After a spindle motor's stator is wound, every slot is still open toward the bore. This insulating piece shuts it, between the copper and the strip that wedges the slot.

- Strip: 5.9 mm wide, in a groove of 6 mm, so bare iron shows at both its edges.
- Slot lining: insulation on both flanks, 5.5 mm apart right under the strip and widening by 5° a side. It ends level with the strip's underside.
- Core: 140 mm long; the lining stands 3 mm out at both ends.
- The piece is pushed in from one end over copper that is already in place.
- Electrical: 400 V inverter between copper and iron; coasting at top speed, the motor itself gives up to 600 V.
- Heat: up to 150 °C; varnish is drawn in afterwards.
- 36 slots a motor and 400 motors a year make 14,400 pieces.

A flat strip of paper would cover the copper but leave a slit along each flank, where a wire could reach the bare iron beside the wedge. So the closer is a shallow trough. Its back lies under the wedge, and its two legs reach 3.5 down inside the lining. Along the slot, any path from copper to iron then has to creep 3.5 between two papers, which the varnish later fills.

The legs follow the flanks' 5° flare, so they lie flat against the lining. The creases have a 0.75 outside radius, since a sharp fold would crack the fibres.

Aramid paper 0.25 thick stands the 150 °C and takes little room from the copper. The folded legs also stiffen it, so that it can be pushed the whole length of the slot without buckling.

It is 146 long, to end level with the lining at both ends. It is cut by laser and creased hot over a former.

The part in FreeCAD (millimetres):

```python
"""Slot closer, in its place in the stator: z is the motor's axis, and x points outward, so the legs reach down the slot along +x."""

import FreeCAD as App
import Part
from FreeCAD import Vector
from math import cos, radians, tan

CORE_L = 140
SLOTS = 36
WEDGE_R = 71
WEDGE_T = 1.5
WEDGE_W = 6
LINER_T, LINER_OUT = 0.25, 3
LINER_L = CORE_L + 2 * LINER_OUT  # lining and closer stand out of both core faces
CLOSER_R = WEDGE_R + WEDGE_T
LAP, CREASE_R = 3.5, 0.75  # the closer's legs reach this far down inside the lining; outside radius of its creases


def slot_half(r, inset):
    """Half the width of a slot between parallel teeth, at a radius, less a layer on its flanks."""
    flare = radians(180 / SLOTS)
    return WEDGE_W / 2 + (r - CLOSER_R) * tan(flare) - inset / cos(flare)


def trough(back, inset=0):
    """The room that a paper trough spans inside the liner, from its back at this radius, less a layer on back and legs."""
    start, end = back + inset, back + LAP
    narrow, wide = (slot_half(r, LINER_T + inset) for r in (start, end))
    outline = Part.makePolygon([
        Vector(start, -narrow, 0),
        Vector(end, -wide, 0),
        Vector(end, wide, 0),
        Vector(start, narrow, 0),
        Vector(start, -narrow, 0),
    ])
    room = Part.Face(outline).extrude(Vector(0, 0, LINER_L))
    creases = [e for e in room.Edges
               if e.CenterOfMass.x < start + 0.01 and abs(e.CenterOfMass.z - LINER_L / 2) < 0.01]
    return room.makeFillet(CREASE_R - inset, creases)


back = CLOSER_R

paper = trough(back).cut(trough(back, LINER_T))

result = paper
Part.show(result)
```
